We need the disc that closes the bottom of a small wooden gift basket. Two are used, one as the floor and one as the foot that stands on the table.

Between them lie the flat feet of the wall staves, in two layers of 1 mm veneer. Measured from the basket's axis, the feet start at a radius of 27 mm and stay flat out to 50 mm, where they begin to curve up.

Nine wire staples, evenly spaced at a radius of 35 mm, go through the whole stack from below. Their crowns are 5.2 mm wide and their legs 10 mm long, and the points must be turned over in the floor.

The goods weigh 1 kg, with a proof load of 30 N. The basket must stand on at least 75 mm. It is used in dry rooms. We need 40,000 discs a year.

The staple settles the thickness. Two 3 mm discs and 2 mm of veneer make 8 mm, so 2 mm of each 10 mm leg is left to turn over. With 4 mm discs the stack would swallow the whole leg.

The diameter is 86 mm. That puts the edge 8 mm outside the staple circle, and 7 mm inside the place where the feet start to curve up, so the disc clamps only flat veneer. It also gives more than the 75 mm of stance asked for.

I use plywood, cut from sheet of stock thickness. Its crossed plies keep it flat as the air in the room changes, and nine staples in a ring can't start one split right across it, as they could in a solid board.

The disc has no holes, as the staples make their own. Floor and foot are therefore the same part, and either face can go up.

CAD program (OpenSCAD, mm):

```openscad
// Base disc.

$fn = 180;

// the stave feet are stapled between two discs
disc_d = 86;
disc_t = 3;

cylinder(d = disc_d, h = disc_t);
```
